- Sets the gap between the grinding discs of a hand mill by pushing a hardened 8 mm ball along the shaft axis.
- It runs in an M8 thread, 10.5 mm long, that starts at the bridge's outer face. That face is the datum.
- The ball's near side lies 9.1 mm inside the face at the widest gap and 12.1 mm at disc contact. Worn discs can need 1.8 mm more.
- An M8 wing nut locks it against the outer face at every setting. Its threaded hub is 10.4 mm high, and its wings reach 20.8 mm from that face.
- Thrust from the ball: 600 N, while the ball turns with the shaft.
- Turned by wet fingers, without a tool, in steps of about a tenth of a millimetre.
- 50,000 a year.

Fingers need something to hold, and the screw needs only a thread and a tip, so I make both from one steel wire. The thread is cut first; then the free end is bent into an open loop, 32 mm wide, and the screw is zinc plated. The bends have a centre-line radius of one wire diameter, 7.9 mm.

The thread must reach the ball with worn discs and still carry the nut's whole hub: 12.1 + 1.8 + 10.4 = 24.3 mm. I cut 25.5 mm and leave 1 mm straight before the first bend. The nut's wings pass this bend: with the hub run out to the thread's end, they reach 25.5 + 10.4 − 26.5 = 9.4 mm beyond its start. The wire there reaches 8.8 mm from the axis and the wings' tips begin at 10.4 mm, so the nut turns clear of the loop by 1.6 mm. M8 moves 1.25 mm a turn, so a tenth of a millimetre is about 30° of the loop, which is easy to judge.

The ball turns on the tip under 600 N at a small contact. The tip is therefore case-hardened to 58 HRC and ground flat.

The part in OpenSCAD (millimetres):

```openscad
// Adjusting screw.

$fn = 96;

STOCK_WIRE = 7.938;
// thread, wire, threaded, straight, neck, half, free
ADJUSTING_SCREW = [8, STOCK_WIRE, 25.5, 26.5, 30, 12, 13];
WIRE_CHAMFER = 0.5;
eps = 0.01;

// Feed, then bend: the wire's path. The bends' centre-line radius is one wire.
function loop_moves(wire, straight, neck, half, free) =
    let (slant = (half - 2 * wire * (1 - cos(neck))) / sin(neck))
    [[straight, neck], [slant, -90 - neck], [2 * (half - wire), -90 - neck], [free, 0]];

// A rod from the origin toward +x, chamfered at its far end.
module chamfered_rod(d, length) {
    rotate([0, 90, 0])
        rotate_extrude()
            polygon([
                [0, 0],
                [d / 2, 0],
                [d / 2, length - WIRE_CHAMFER],
                [d / 2 - WIRE_CHAMFER, length],
                [0, length]
            ]);
}

// The wire from move i on, starting at the origin toward +x; a bend of 0 ends it.
module bent_wire(wire, moves, i = 0) {
    feed = moves[i][0];
    bend = moves[i][1];
    side = sign(bend);

    if (bend == 0) {
        translate([-eps, 0, 0])
            chamfered_rod(wire, feed + eps);
    } else {
        translate([-eps, 0, 0])
            rotate([0, 90, 0])
                cylinder(d = wire, h = feed + 2 * eps);

        translate([feed, side * wire, 0]) {
            rotate(-90 * side)
                rotate_extrude(angle = bend)
                    translate([wire, 0])
                        circle(d = wire);
            rotate(bend)
                translate([0, -side * wire, 0])
                    bent_wire(wire, moves, i + 1);
        }
    }
}

// The tip stands at the origin, and the loop lies toward +x in the xy plane.
module loop_screw(screw) {
    thread = screw[0];
    wire = screw[1];
    threaded = screw[2];
    straight = screw[3];
    neck = screw[4];
    half = screw[5];
    free = screw[6];

    translate([threaded, 0, 0]) {
        // shank
        rotate(180)
            chamfered_rod(thread, threaded);
        bent_wire(wire, loop_moves(wire, straight - threaded, neck, half, free));
    }
}

loop_screw(ADJUSTING_SCREW);
```
